Two flat plates form the floor and roof of a drone's electronics bay. Between the large blocks at its edge they need intermediate supports, eight per aircraft, 800 a year.

- The plates' inner faces are 50 mm apart, set by the blocks; the support must match them.
- From below, an M3 screw reaches 7 mm past the lower plate's inner face.
- From above, an M3 screw reaches 6 mm past the upper plate's inner face at four places, and 8 mm at the other four, where it also holds an electronics deck.
- Openings in the plates come within 7 mm of the screws' axis, and the support must seat on solid plate.
- Each screw clamps with about 1 kN.
- The bay is dry, but the aircraft vibrates. Low mass counts.

A round post, turned from 6 mm aluminium bar, does the job with one diameter and two tapped ends. Its length is 50 mm, the same as the blocks, so that the plates stay flat when everything is screwed down.

Both ends are threaded M3 for 9 mm. The longest screw enters 8 mm, so it clamps before it reaches the end of the thread, and the post can go in either way up. The drill runs 1.5 mm deeper than the thread to give the tap room.

Outside the thread 1.5 mm of wall is left. The clamping force on that ring is 1,000 N / 21.2 mm² = 47 MPa, which 6061-T6 carries easily. At 3 mm radius the post also stays 4 mm clear of the nearest opening. Small 0.2 mm chamfers keep burrs from lifting it off its seat.

The model, in CadQuery:

```python
"""Standoff."""

import cadquery as cq

PITCH = {2.5: 0.45, 3: 0.5, 4: 0.7, 5: 0.8, 6: 1}
LEAD_IN = 0.4
BAY_H = 50
STANDOFF_D, STANDOFF_THREAD = 6, 9


def tapped(body, face, d, depth):
    """A blind thread, drilled three pitches deeper than it is tapped."""
    body = body.faces(face).workplane(origin=(0, 0, 0)).hole(d, depth)
    return (
        body.faces(face)
        .workplane(origin=(0, 0, 0))
        .hole(d - PITCH[d], depth + 3 * PITCH[d])
    )


d = STANDOFF_D
length = BAY_H
thread = 3
depth = STANDOFF_THREAD

part = cq.Workplane("XY").circle(d / 2).extrude(length)
part = part.edges("%CIRCLE").chamfer(LEAD_IN / 2)
part = tapped(part, "<Z", thread, depth)
part = tapped(part, ">Z", thread, depth)

result = part
```
